We need a hook for a wooden coat rack that holds a coat by its loop and, above it, a hat. It must not mark or snag cloth.

It mounts on a flat, upright beech face 57 mm wide with 2 mm rounded edges. Take the datum on that face, midway between two pilot holes that lie level, 11 mm either side. The screws are countersunk, 3.5 × 16 mm with 7 mm heads. At least 12 mm of each must be in the wood, but the pilots are only 13 mm deep.

The load is 50 N downwards, anywhere on the hook. For the rack's balance, nothing may stand out more than 90 mm from the face.

Four go on each rack, 40,000 a year in all, and the price is tight. Wet coats will hang on it in heated rooms.

At 40,000 a year, hot-chamber zinc die casting gives a flowing shape cheaply. Nickel over copper protects it from wet cloth.

One curved bow forms both prongs and reaches 80 mm. The lower prong dips to hold a loop, and its tip rises again. The upper one widens to 16.5 mm for a hat. Sections are oval, so they are smooth to cloth and draw sideways from the die.

With 50 N on the lower tip, the 9.5 × 5.5 mm section sees 50 × 41 / 28 = 73 MPa; the alloy yields near 220 MPa.

The plate is 36 × 39 mm. Its lower rim bears about 19 mm below the screws, so each is pulled with 50 × 80 / 19 / 2 = 105 N. The screw heads lie 3.5 mm above the wood, which puts 12.5 mm of screw into it. A hollow in the back thins the root, which would otherwise be 18 mm thick and likely to trap pores.

CAD program (FreeCAD, mm):

```python
"""Hook."""

from math import cos, hypot, radians, sin, sqrt, tan

import FreeCAD as App
import Part
from FreeCAD import Vector

PLATE = [(0, 36, 39), (2, 35.5, 38.5), (4, 28.5, 32), (7, 18, 23), (11, 10, 17), (15, 7.5, 13)]  # flare: x, width, height
PLATE_WAIST, PLATE_CORNER = 0.03, 0.06  # hollow of the sides and radius of the corners, as parts of the width
PLATE_DRAFT = 2.5  # on its top and bottom, from the parting
POCKET = [(0, 14, 30), (3, 12, 24), (7, 9, 16), (12, 3.5, 8)]  # hollow back: x, width, height
POCKET_R = 1  # round its floor
SPINE = [  # middle line (x, z) of both prongs
    (80, -15), (72, -22), (54, -26), (36, -22), (21, -12), (14.5, 0), (21, 13), (34, 23), (51, 35), (65, 50), (74, 65), (78, 81),
]
PRONGS = [  # oval sections from the lower tip to the upper: place along the spine, width, thickness
    (0, 3, 1.4), (0.004, 6.5, 2.8), (0.014, 10.5, 4.2), (0.035, 13, 5), (0.07, 13, 5), (0.12, 11.5, 5), (0.18, 10, 5.2),
    (0.24, 9.5, 5.5), (0.3, 10, 6.3), (0.35, 10.5, 7), (0.39, 11, 7.5), (0.42, 11, 7.5), (0.45, 11, 7.5), (0.49, 11, 7.5),
    (0.54, 10.5, 6.8), (0.6, 10, 6.2), (0.68, 10, 5.5), (0.76, 11.5, 5.2), (0.84, 14, 5), (0.91, 16, 5), (0.96, 16.5, 5),
    (0.984, 13, 4.2), (0.996, 7.5, 2.8), (1, 3, 1.4),
]
SCREW_Y, SCREW_X = (-11, 11), 3.5  # one screw each side of the prongs; level of their heads
SCREW_HOLE = 4  # cored from the back, then drilled and countersunk
SCREW_D = 3.5
HOOK_HOLES = [Vector(SCREW_X, y, 0) for y in SCREW_Y]
MAX_DEGREE = 8  # of the lofted surfaces


def plate_outline(x, width, height):
    draft = radians(PLATE_DRAFT)
    y, z = width / 2, (height - width * tan(draft)) / 2
    hollow = PLATE_WAIST * width
    waist = y - hollow
    corner = PLATE_CORNER * width

    # the hollow side is an arc about (side_y, 0)
    side_r = (z**2 + hollow**2) / (2 * hollow)
    side_y = waist + side_r

    # centre of the corner's round, tangent to the sloped top and the hollow side
    level = height / 2 - corner / cos(draft)
    a = 1 + tan(draft) ** 2
    b = side_y + level * tan(draft)
    c = side_y**2 + level**2 - (side_r + corner) ** 2
    round_y = (b - sqrt(b**2 - a * c)) / a
    round_z = level - round_y * tan(draft)

    # directions from that centre to the ends and the middle of the round
    up = (sin(draft), cos(draft))
    out = ((side_y - round_y) / (side_r + corner), -round_z / (side_r + corner))
    mid = (up[0] + out[0], up[1] + out[1])
    mid_length = hypot(*mid)
    mid = (mid[0] / mid_length, mid[1] / mid_length)

    def on_round(direction, side, end):
        return Vector(
            x,
            side * (round_y + corner * direction[0]),
            end * (round_z + corner * direction[1]),
        )

    top, bottom = Vector(x, 0, height / 2), Vector(x, 0, -height / 2)
    return Part.Wire([
        Part.LineSegment(top, on_round(up, 1, 1)).toShape(),
        Part.Arc(on_round(up, 1, 1), on_round(mid, 1, 1), on_round(out, 1, 1)).toShape(),
        Part.Arc(on_round(out, 1, 1), Vector(x, waist, 0), on_round(out, 1, -1)).toShape(),
        Part.Arc(on_round(out, 1, -1), on_round(mid, 1, -1), on_round(up, 1, -1)).toShape(),
        Part.LineSegment(on_round(up, 1, -1), bottom).toShape(),
        Part.LineSegment(bottom, on_round(up, -1, -1)).toShape(),
        Part.Arc(on_round(up, -1, -1), on_round(mid, -1, -1), on_round(out, -1, -1)).toShape(),
        Part.Arc(on_round(out, -1, -1), Vector(x, -waist, 0), on_round(out, -1, 1)).toShape(),
        Part.Arc(on_round(out, -1, 1), on_round(mid, -1, 1), on_round(up, -1, 1)).toShape(),
        Part.LineSegment(on_round(up, -1, 1), top).toShape(),
    ])


def hook_body():
    """The hook's outside: a flared plate, and one bow that forms both prongs."""
    outlines = [plate_outline(*row) for row in PLATE]
    curve = Part.BSplineCurve()
    curve.interpolate([Vector(x, 0, z) for x, z in SPINE])
    spine = curve.toShape()
    ovals = []
    for place, width, thickness in PRONGS:
        u = spine.getParameterByLength(place * spine.Length)
        centre = spine.valueAt(u)
        across = Vector(0, 1, 0)
        through = spine.tangentAt(u).cross(across)
        oval = Part.Ellipse(centre + across * (width / 2), centre + through * (thickness / 2), centre)
        ovals.append(Part.Wire([oval.toShape()]))
    rim = Part.makeLoft(outlines[:2], True, False, False, MAX_DEGREE)
    flare = Part.makeLoft(outlines[1:], True, False, False, MAX_DEGREE)
    prongs = Part.makeLoft(ovals, True, False, False, MAX_DEGREE)
    return rim.fuse(flare).fuse(prongs)


def pocket_slot(x, width, height):
    y, z = width / 2, (height - width) / 2
    return Part.Wire([
        Part.LineSegment(Vector(x, -y, -z), Vector(x, -y, z)).toShape(),
        Part.Arc(Vector(x, -y, z), Vector(x, 0, height / 2), Vector(x, y, z)).toShape(),
        Part.LineSegment(Vector(x, y, z), Vector(x, y, -z)).toShape(),
        Part.Arc(Vector(x, y, -z), Vector(x, 0, -height / 2), Vector(x, -y, -z)).toShape(),
    ])


def hook_pocket():
    slots = [pocket_slot(*row) for row in POCKET]
    pocket = Part.makeLoft(slots, True, True)
    floor = max(pocket.Faces, key=lambda face: face.CenterOfMass.x)
    return pocket.makeFillet(POCKET_R, floor.Edges)


hook = hook_body().cut(hook_pocket())

# room for the screw heads, out through the flare
for point in HOOK_HOLES:
    hook = hook.cut(Part.makeCylinder(SCREW_D, PLATE[-1][0], point, Vector(1, 0, 0)))

for point in HOOK_HOLES:
    hole = Part.makeCylinder(SCREW_HOLE / 2, PLATE[-1][0], point, Vector(-1, 0, 0))
    countersink = Part.makeCone(SCREW_D, 0, SCREW_D, point, Vector(-1, 0, 0))
    hook = hook.cut(hole.fuse(countersink))

result = hook
Part.show(result)
```
